- Joins a small hydraulic cylinder to the swinging arm that presses a measuring wheel onto a tree stem.
- The arm's lever is 25 mm thick, with a reamed 16 mm hole.
- The cylinder's fork straddles it: 26 mm slot, 42 mm over the cheeks, 16.1 mm holes.
- Pull: 4.5 kN at work, 8.4 kN at peak.
- The arm swings only 10° either way.
- It is fitted from one side, through a 32 mm hole in the frame, and must come out the same way for service. A like hole in the frame's other side faces its far end.
- Wet bark, mud and resin reach it.
- 150 a year.

At peak each of the two shear planes carries 4.2 kN. The one near the head, less its 4 mm grease hole, has 186 mm²: 23 MPa. Bending governs. Taking the load at the cheeks' middles and the lever's quarter points, 4.2 kN x 10.75 mm gives 45 Nm, or about 114 MPa. 42CrMo4 bears that easily.

The load is light, so I leave out hardening and grinding. The pin is turned from bar and zinc plated against the wet.

Small as load and swing are, the pin needs grease. At work the lever bears on it with 4.5 kN over 16 x 25 mm, 11 MPa, and the cheeks with 18 MPa. Rocking dry in wet grit, soft steel soon rubs through the zinc, wears and rusts fast. So the pin takes an M6 grease nipple in its head, and has a 4 mm hole down its axis and a 3 mm cross hole 21 mm under the head, at the lever's middle. The cross hole runs right through, so that a mouth stays open however the pin turns. The cheeks carry the same load ungreased, so the pin stays put in them and turns in the lever. The grease gun reaches the nipple through the 32 mm hole, with the arm at mid swing. Even three times the bending stress at the cross hole, 342 MPa, stays well below the yield of quenched and tempered 42CrMo4.

Its shank is 15.92 mm thick, a loose fit that goes in by hand. The head is 26 mm across and 6 mm thick, which passes the 32 mm hole with 3 mm all round. A standard 16 mm circlip holds the far end. Its groove begins 42.5 mm under the head, so the fork has 0.5 mm of play, and 6 mm of pin stands beyond that.

The model, in CadQuery:

```python
"""Wheel lever pin."""

import math
import cadquery as cq

END_PLAY = 0.5
HEADED_PLAY, PIN_HEAD, PIN_RIM, PIN_TIP = 0.08, 6, 5, 6  # the cylinders' pins
LEVER_NIPPLE = [(3, PIN_HEAD), (3, PIN_HEAD - 8), (2.5, PIN_HEAD - 8), (2.5, PIN_HEAD - 10)]  # M6 thread and its core hole, as (radius, z)
LEVER_WAY_D, LEVER_OUTLET_D = 4, 3
CIRCLIPS = {16: (15.2, 1)}  # DIN 471
HEADED_PINS = {"Wheel lever pin": (16, 42)}  # diameter and grip


def turned(*corners):
    """Half a section (radius, z), turned about z."""
    return cq.Workplane("XZ").polyline(corners).close().revolve(360, (0, 0), (0, 1))


def circlip_groove(d, top):
    floor, t = CIRCLIPS[d]
    return turned((floor / 2, top), (d, top), (d, top - t - 0.1), (floor / 2, top - t - 0.1))


def headed_pin(d, grip):
    """Its head bears on z = 0, and a circlip sits below the grip."""
    r, rim, length = (d - HEADED_PLAY) / 2, d / 2 + PIN_RIM, grip + END_PLAY + PIN_TIP
    pin = turned((0, PIN_HEAD), (rim - 1, PIN_HEAD), (rim, PIN_HEAD - 1), (rim, 0), (r, 0), (r, 1.5 - length), (r - 1, -length), (0, -length))
    return pin.cut(circlip_groove(d, -grip - END_PLAY))


def greased_pin(d, grip):
    """A headed pin with a nipple's thread in its head; grease comes out on both sides at the middle of the grip."""
    r, end = LEVER_WAY_D / 2, -grip / 2 - LEVER_OUTLET_D
    point = r * math.tan(math.radians(20))  # the drill's
    way = turned((0, PIN_HEAD), *LEVER_NIPPLE, (r, LEVER_NIPPLE[-1][1]), (r, end), (0, end - point))
    outlet = cq.Workplane("YZ", origin=(0, 0, -grip / 2)).circle(LEVER_OUTLET_D / 2).extrude(d / 2, both=True)
    return headed_pin(d, grip).cut(way).cut(outlet)


result = greased_pin(*HEADED_PINS["Wheel lever pin"])
```
